The last gear of a small servo, with the shaft that carries the horn. Heights in mm from the servo's underside.

- Driven at 31:11 by a steel pinion, module 0.4, 20 degrees, shift +0.5, 8.4 away, z 20 to 23.9.
- Bearings: 5 x 8 x 2 at z 18.4, its inner ring on a fixed post; 6 x 10 x 2.5 at z 26.5, its outer ring in the cover, whose boss ends at z 30.
- Horn: 25-tooth spline, 5.9 across, M2.5 screw, tip at z 33.2.
- Turns a sensor through a sprung tab, z 19.3 to 22.8: a 3.2 round with flats 2.48 apart, split into two leaves.
- Carries a 1.5 stop pin at z 24.6, reaching 6 from the axis.
- A 10.2 wheel turns on the pinion's axis, z 23.9 to 26.1. Side walls stand about 6.5 from the shaft's axis.
- 0.443 N m at stall, with 44 N across the horn.
- Light, greased; 20,000 a year.

One piece of 7075-T6, turned, hobbed and hard anodised, saves a joint that would have to hold 0.443 N m. The gear has 31 teeth and a 3.6 mm face for the 71 N at its teeth. Its tips are held to 12.6 mm, to pass between the walls.

The lower bearing is sunk into the gear's underside, so it takes little height. Above the gear a 6 mm neck passes the neighbouring wheel with 0.3 mm to spare, and 0.15 mm where it widens at the top.

The spline's serrations are cut from the tip with a rotary broach, and the tool needs somewhere to stop: a 5.3 mm groove, hidden inside the cover's boss. It is the thinnest section round the horn's thread, yet sees only about 16 MPa in torsion at stall.

A 2.4 mm slot grips the sensor's tab, with a flared mouth so that the tab finds its way in blind. The slot is 4.8 mm long, which lets the tab sit off centre lengthwise. The stop pin is pressed into a cross hole.

The program's sizes are those before hard anodising, which adds 0.025 mm to a diameter and takes as much from a bore. So the journal is turned to 5.965 mm, the lower bearing's seat bored to 8.015 mm and the pin's hole reamed to 1.51 mm. They come out at 5.99, 7.99 and 1.485 mm: the journal is 0.01 mm free in its bearing, the seat 0.01 mm tight on the other, and the hole 0.015 mm tight on the pin. Without that allowance the journal would come out at 6.015 mm and the seat at 7.965 mm, 0.015 and 0.035 mm tight, and the bearings would bind; the pin's hole would close to 1.46 mm. The horn's thread is plugged while the part is anodised, so that no coat tightens it.

The part in FreeCAD (millimetres):

```python
"""Output gear. Heights are those in the servo. The stop pin points along +X at the middle of the travel."""

import FreeCAD as App
import Part
from FreeCAD import Vector
from math import acos, cos, pi, radians, sin, tan


class Teeth:
    def __init__(self, module, count, shift, backlash, tip):
        self.module, self.count, self.shift, self.backlash, self.tip = module, count, shift, backlash, tip


PRESSURE_ANGLE, WHEEL_LASH = 20, 0.035  # off each tooth; hard anodising gives the wheels 0.025 back
OUTPUT_WHEEL = Teeth(0.4, 31, -0.5, WHEEL_LASH, tip=12.6)
PIN_D = 1.5
END_PLAY = 0.1  # between the hub and the upper bearing
PRESS = 0.015  # interference of the stop pin in its hole
EDGE = 0.15  # lead-in on the small pieces
LOWER_BEARING, LOWER_BEARING_Z = (5, 8, 2), 18.4  # open MR85: bore, outside, width
UPPER_BEARING, UPPER_BEARING_Z = (6, 10, 2.5), 26.5  # open MR106
BEARING_FIT = 0.01  # once anodised, the journal is this much free and the lower bearing's seat this much tight
COAT = 0.025  # hard anodising adds this to the journal, and takes it from the lower bearing's seat and the stop pin's hole
OUTPUT_WHEEL_Z, OUTPUT_FACE = 20, 3.6
SKIRT_D, RELIEF_D, RELIEF_H, HUB_D = 9.6, 6.8, 0.3, 6.4
NECK_D, NECK_TOP, HUB_Z = 6, 25.8, 26.2  # the neck clears the wheel on the pinion's axis
HUB_TOP = UPPER_BEARING_Z - END_PLAY
SPLINE_D, SPLINE_TEETH, SPLINE_TOP, SPLINE_CHAMFER = 5.9, 25, 33.2, 0.35  # the 25T horn spline: a V serration with straight flanks
SPLINE_ROOT_D, SPLINE_CREST, SPLINE_FLOOR = 5.35, 0.06, 0.08  # lands on tooth and groove; anodised, a tooth is 0.1 wide at 5.9 and 0.48 at 5.5
JOURNAL_TOP, RUN_OUT_D, RUN_OUT_W = 29.1, 5.3, 0.6  # the serrations end in a groove inside the cover's boss
RUN_OUT_Z = JOURNAL_TOP + EDGE
SPLINE_Z = RUN_OUT_Z + RUN_OUT_W
HORN_THREAD, HORN_PITCH, HORN_SINK_D, HORN_THREAD_L, HORN_HOLE_L = 2.5, 0.45, 3.2, 5.5, 6.4  # M2.5 horn screw, depth; plugged while the part is anodised
SLOT_W, SLOT_L, SLOT_TOP = 2.4, 4.8, 23  # takes the coupler's tab
FUNNEL_H, FUNNEL_ANGLE = 1.2, 30  # leads the tab in, and leaves its leaves free below their tips
STOP_PIN_Z = 24.6


def root_d(t):
    return t.module * (t.count - 2.5 + 2 * t.shift)


def half_tooth(t, r):
    """Half the angle that an involute tooth takes up at radius r."""
    a = radians(PRESSURE_ANGLE)
    at_r = acos(min(1, t.module * t.count / 2 * cos(a) / r))
    thick = t.module * (pi / 2 + 2 * t.shift * tan(a)) - t.backlash
    return thick / (t.module * t.count) + tan(a) - a - tan(at_r) + at_r


def polar(r, a, z=0):
    return Vector(r * cos(a), r * sin(a), z)


def interpolated(points):
    curve = Part.BSplineCurve()
    curve.interpolate(points)
    return curve.toShape()


def gear_outline(t, z):
    """The section of a spur gear at height z, with a tooth on +X."""
    root, tip, step = root_d(t) / 2, t.tip / 2, 2 * pi / t.count
    start = max(root, t.module * t.count / 2 * cos(radians(PRESSURE_ANGLE)))
    radii = [start + (tip - start) * f for f in (0, 0.15, 0.4, 0.7, 1)]
    foot = half_tooth(t, start)
    edges = []
    for k in range(t.count):
        a = k * step
        rising = [polar(r, a - half_tooth(t, r), z) for r in radii]
        falling = [polar(r, a + half_tooth(t, r), z) for r in reversed(radii)]
        if start > root:
            edges.append(Part.LineSegment(polar(root, a - foot, z), rising[0]).toShape())
        edges.append(interpolated(rising))
        edges.append(Part.Arc(rising[-1], polar(tip, a, z), falling[0]).toShape())
        edges.append(interpolated(falling))
        if start > root:
            edges.append(Part.LineSegment(falling[-1], polar(root, a + foot, z)).toShape())
        edges.append(Part.Arc(polar(root, a + foot, z), polar(root, a + step / 2, z), polar(root, a + step - foot, z)).toShape())
    return Part.Face(Part.Wire(edges))


def output_profile():
    """The output gear's turned outline as radius and height, from the spline's foot down."""
    run_out, spline, journal, hub = RUN_OUT_D / 2, SPLINE_D / 2, (UPPER_BEARING[0] - BEARING_FIT - COAT) / 2, HUB_D / 2
    return [(run_out, SPLINE_Z), (run_out, RUN_OUT_Z), (spline, RUN_OUT_Z), (journal, JOURNAL_TOP),
            (journal, HUB_TOP), (hub, HUB_TOP), (hub, HUB_Z), (NECK_D / 2, NECK_TOP), (NECK_D / 2, OUTPUT_WHEEL_Z + OUTPUT_FACE)]


def spline_corners():
    """Corners of the 25T serration, with a tooth on +X."""
    step = 2 * pi / SPLINE_TEETH
    flank = [(SPLINE_D / 2, SPLINE_CREST / SPLINE_D), (SPLINE_ROOT_D / 2, step / 2 - SPLINE_FLOOR / SPLINE_ROOT_D)]
    return [polar(r, k * step + side * half, SPLINE_Z) for k in range(SPLINE_TEETH) for side in (-1, 1) for r, half in flank[::side]]


def recess_profile():
    """The seat of the lower bearing, relieved over its inner ring."""
    seat, top = (LOWER_BEARING[1] - BEARING_FIT + COAT) / 2, LOWER_BEARING_Z + LOWER_BEARING[2]
    return [(seat + EDGE, LOWER_BEARING_Z), (seat, LOWER_BEARING_Z + EDGE), (seat, top), (RELIEF_D / 2, top), (RELIEF_D / 2, top + RELIEF_H)]


def turned(profile):
    """A solid of revolution about Z from points of radius and height."""
    points = [Vector(r, 0, z) for r, z in profile]
    return Part.Face(Part.makePolygon(points + points[:1])).revolve(Vector(0, 0, 0), Vector(0, 0, 1), 360)


def slot(length, width, z):
    """The outline of a round-ended slot along X."""
    r, c = width / 2, (length - width) / 2
    return Part.Wire([
        Part.LineSegment(Vector(-c, -r, z), Vector(c, -r, z)).toShape(),
        Part.Arc(Vector(c, -r, z), Vector(c + r, 0, z), Vector(c, r, z)).toShape(),
        Part.LineSegment(Vector(c, r, z), Vector(-c, r, z)).toShape(),
        Part.Arc(Vector(-c, r, z), Vector(-c - r, 0, z), Vector(-c, -r, z)).toShape(),
    ])


mouth = recess_profile()[-1][1]
up, down = Vector(0, 0, 1), Vector(0, 0, -1)

body = turned([(0, SPLINE_Z), *output_profile(), (SKIRT_D / 2, OUTPUT_WHEEL_Z), (SKIRT_D / 2, LOWER_BEARING_Z), (0, LOWER_BEARING_Z)])
wheel = gear_outline(OUTPUT_WHEEL, OUTPUT_WHEEL_Z).extrude(up * OUTPUT_FACE)

# The serration, with its tip chamfered at 45 degrees
corners, spline_l = spline_corners(), SPLINE_TOP - SPLINE_Z
tip_r = SPLINE_D / 2 - SPLINE_CHAMFER
spline = Part.Face(Part.makePolygon(corners + corners[:1])).extrude(up * spline_l)
spline = spline.common(Part.makeCone(tip_r + spline_l, tip_r, spline_l, Vector(0, 0, SPLINE_Z)))

part = body.fuse(wheel).removeSplitter().fuse(spline).removeSplitter()

# Horn screw
top = Vector(0, 0, SPLINE_TOP)
part = part.cut(Part.makeCylinder(HORN_THREAD / 2, HORN_THREAD_L, top, down))
part = part.cut(Part.makeCone(HORN_SINK_D / 2, HORN_THREAD / 2, (HORN_SINK_D - HORN_THREAD) / 2, top, down))
part = part.cut(Part.makeCylinder((HORN_THREAD - HORN_PITCH) / 2, HORN_HOLE_L, top, down))

# Lower bearing's seat, and the coupler's slot with its funnel
part = part.cut(turned([(0, LOWER_BEARING_Z), *recess_profile(), (0, mouth)]))
part = part.cut(Part.Face(slot(SLOT_L, SLOT_W, LOWER_BEARING_Z)).extrude(up * (SLOT_TOP - LOWER_BEARING_Z)))
spread = 2 * FUNNEL_H * tan(radians(FUNNEL_ANGLE))
funnel = Part.makeLoft([slot(SLOT_L + spread, SLOT_W + spread, mouth), slot(SLOT_L, SLOT_W, mouth + FUNNEL_H)], True, True)
part = part.cut(funnel)

# Stop pin's hole
part = part.cut(Part.makeCylinder((PIN_D - PRESS + COAT) / 2, HUB_D, Vector(0, 0, STOP_PIN_Z), Vector(1, 0, 0)))

result = part.removeSplitter()
Part.show(result)
```
